A vacuum oven's chamber, 305 mm square inside with 4 mm corner radii, is closed round its sides by two halves that meet on the vertical mid-plane in roof and floor, and this is the half with the ports. Measured back from the chamber's mouth, it is welded to a front flange at 8 mm and a back plate at 457; stiffening hoops 30 wide cross its outside at 51, 211 and 371, two flat heater plates 120 wide lie on its side at 131 and 291, and three port stubs with 14 mm spigots enter the side at 422, at mid-height and 120 above and below. Outside air presses with 0.101 MPa while the wall is at up to 235 °C, where stress should stay under 110 MPa; vapours from drying samples touch the inside, vacuum-tight welding is scarce, and 600 are built a year.

Scarce welding decides the shape. The half is one folded channel, 311 mm high outside with legs of 155.5 mm, so both corners on its side are bends. Only the two edges at mid-roof and mid-floor are left as long seams.

It is 304 stainless, laser cut and folded, which stands the heat and the vapours without paint. The widest clear span between hoops is 160 - 30 = 130 mm. At 3 mm thick the wall sees 0.5 × 0.101 × (130 / 3)² = 95 MPa. At 2.5 mm it would be 137 MPa, over the limit.

The three port holes lie behind the last hoop, where only 71 mm is unsupported and the same sum gives 28 MPa, so they weaken the wall where it has plenty to spare. They are 14.3 mm, a close fit on the spigots, which keeps the weld gap small.

The side is left flat between the hoops, so that the heater plates touch it over their whole face.

The model, in FreeCAD:

```python
"""Chamber port half. The chamber's wrap is two channels, seam welded along roof and floor."""

import FreeCAD as App
import Part
from FreeCAD import Vector

FLANGE_T = 8
BORE, DEPTH, WALL, WALL_R = 305, 457, 3, 4
HALF = BORE / 2 + WALL
STUB_X = 422
STUB_SPIGOT = 14
STUB_ZS = {"vent": -120, "vacuum": 0, "gauge": 120}
X = Vector(1, 0, 0)
Y = Vector(0, 1, 0)


def rounded_block(half, r, over=0):
    """Block along x with its two long edges at y = -half rounded; it runs over at both ends and past y = 0."""
    block = Part.makeBox(DEPTH - FLANGE_T + 2 * over, half + over, 2 * half, Vector(FLANGE_T - over, -half, -half))
    edges = [
        e for e in block.Edges
        if abs(e.CenterOfMass.y + half) < 0.01 and abs(abs(e.CenterOfMass.z) - half) < 0.01
    ]
    return block.makeFillet(r, edges)


part = rounded_block(HALF, WALL_R + WALL).cut(rounded_block(HALF - WALL, WALL_R, over=1))

depth = 4
holes = [
    Part.makeCylinder((STUB_SPIGOT + 0.3) / 2, 2 * depth, Vector(STUB_X, -HALF - depth, z), Y)
    for z in STUB_ZS.values()
]
part = part.cut(holes)

result = part
Part.show(result)
```
